- Keeps fingers off three live 480 V copper links between a breaker and the contactor above it.
- Datum: the breaker's middle on the mounting plate; x across, y up, z out.
- Links: outer edges at x = ±57.5; their bolt heads reach z = 78.4.
- Breaker: 140 wide, 103 high, its upper end at y = 127.5.
- Contactor: base 140 wide and 10 thick from y = 327.5, then 108 wide up to z = 45. Above z = 45 its body is 112 wide from there, and 140 wide from y = 350. It stands higher than the breaker.
- Three branch wires, about 7.5 thick, leave to the left at y = 172, up to z = 63. They are connected before the shield goes on.
- Plate threads M5 at x = ±82, y = 125 and 315. The lower pair is in the breaker's plate, the upper pair in the contactor's. The two plates lie in one plane, with an open gap between them from y = 186 to 276 that runs on past both sides of the shield.
- A technician must see the joints without removing it. Indoor air of a warm cabinet; flame-retardant.
- 800 a year.

The technician has to see the joints, so the shield is clear polycarbonate, 2 mm thick. It insulates and doesn't shatter.

It is a tunnel 148 wide and 106 high with a foot on each side. Inside, it clears the breaker by 2 at the sides and 1 on top, and it overlaps it by 42, so no finger gets in at the lower end. The links keep 14.5 to the walls. At the upper end the contactor is taller than the tunnel, so the top is cut away round it with 1.5 of gap, while the side walls run on beside its base to y = 410. Between the thin base and the wide body a finger fits in there, but the links end 84 further down, beyond a finger's 80.

The shield goes on over the links, so it can't close them in from behind. Through the gap between the plates a hand can reach round the left foot, and from the foot's edge it is only about 46 to a live link. A backing sheet is therefore asked of the designer of the mounting plates: 2 mm flame-retardant polycarbonate, 140 wide, from y = 166 to 296, screwed to the front of both plates before the links go in. It needs four more M5 threads, at x = ±60, y = 176 and 286, two in each plate. The tunnel is 144 wide inside and drops over the sheet with 2 to spare on each side. At the rounded feet the sheet's edges leave at most 6 to the shield, too little for a finger. Without the sheet the links are not safe from behind, and the cabinet must not be switched on.

The branch wires are already in place, so their way out is a slot 9 wide, open at the foot and 66 high. The shield simply drops over them.

The blank is routed, since a laser scorches polycarbonate, and bent hot over a form. A 3 mm cutter leaves a radius of 1.5 in the two sharp inner corners, which touches nothing. For 800 a year that needs no mould. Four 5.5 holes take the M5 screws.

The model, in FreeCAD:

```python
"""Mains shield. Encloses the links from the breaker to the contactor; its walls run on beside the contactor."""

import math

import FreeCAD as App
import Part
from FreeCAD import Vector

BOTH = (-1, 1)  # left, right
CLEAR = {3: 3.4, 4: 4.5, 5: 5.5, 6: 6.6, 8: 9, 10: 11, 12: 13.5}  # clearance holes
BREAKER_Z = 590
CONTACTOR_Z = 1000
SHIELD_T, SHIELD_H, SHIELD_FOOT, MAINS_SHIELD = 2, 106, 16, 74  # the last: half width
SHIELD_START, TAP_NOTCH = 85, (172, 9, 66)  # from the breaker's middle
LINK_SHIELD_FIX = [(s * (MAINS_SHIELD + SHIELD_FOOT / 2), y) for y in (125, 315) for s in BOTH]


def symmetric(points, axis=0):
    """Half an outline, followed by its mirror image in that coordinate."""
    return points + [tuple(-v if k == axis else v for k, v in enumerate(p)) for p in reversed(points) if p[axis]]


def outline(y, points):
    """A face at y through corners (x, z) or, for a rounded right angle, (x, z, radius). The last corner is sharp."""
    corners = [Vector(p[0], y, p[1]) for p in points]
    edges, last = [], corners[-1]
    for i, p in enumerate(corners):
        radius = points[i][2] if len(points[i]) > 2 else 0
        before = (corners[i - 1] - p).normalize()
        after = (corners[(i + 1) % len(corners)] - p).normalize()
        start, finish = p + before * radius, p + after * radius
        edges.append(Part.LineSegment(last, start).toShape())
        if radius:
            middle = p + (before + after) * (radius * (1 - math.sqrt(0.5)))
            edges.append(Part.Arc(start, middle, finish).toShape())
        last = finish
    return Part.Face(Part.Wire(edges))


def shield(half, start, end):
    """A clear tunnel along y, with its feet on the two mounting plates."""
    t, r = SHIELD_T, SHIELD_T
    outer = symmetric([(half + SHIELD_FOOT, t), (half, t, r), (half, SHIELD_H, r + t)])
    inner = symmetric([(half + SHIELD_FOOT, 0), (half - t, 0, r + t), (half - t, SHIELD_H - t, r)])
    return outline(start, outer + inner[::-1]).extrude(Vector(0, end - start, 0))


end, (y, wide, high) = CONTACTOR_Z - BREAKER_Z, TAP_NOTCH
part = shield(MAINS_SHIELD, SHIELD_START, end)

window = Part.makeBox(115, 168, SHIELD_T, Vector(-115 / 2, end - 168 / 2, SHIELD_H - SHIELD_T))
window = window.makeFillet(2, [e for e in window.Edges if abs(e.Length - SHIELD_T) < 1e-6])
opening = Part.makeBox(2 * MAINS_SHIELD, 123, 3 * SHIELD_T,
                       Vector(-MAINS_SHIELD, end - 123 / 2, SHIELD_H - 3 * SHIELD_T))

# for the branch wires
left, right = y - wide / 2, y + wide / 2
shoulder = high - wide / 2
arch = Part.Arc(Vector(0, right, shoulder), Vector(0, y, high), Vector(0, left, shoulder)).toShape()
legs = Part.makePolygon([Vector(0, left, shoulder), Vector(0, left, 0), Vector(0, right, 0), Vector(0, right, shoulder)])
notch = Part.Face(Part.Wire([arch] + legs.Edges)).extrude(Vector(-MAINS_SHIELD - SHIELD_FOOT, 0, 0))

holes = [Part.makeCylinder(CLEAR[5] / 2, SHIELD_T, Vector(u, v, 0)) for u, v in LINK_SHIELD_FIX]

for tool in [window, opening, notch] + holes:
    part = part.cut(tool)

result = part.removeSplitter()
Part.show(result)
```
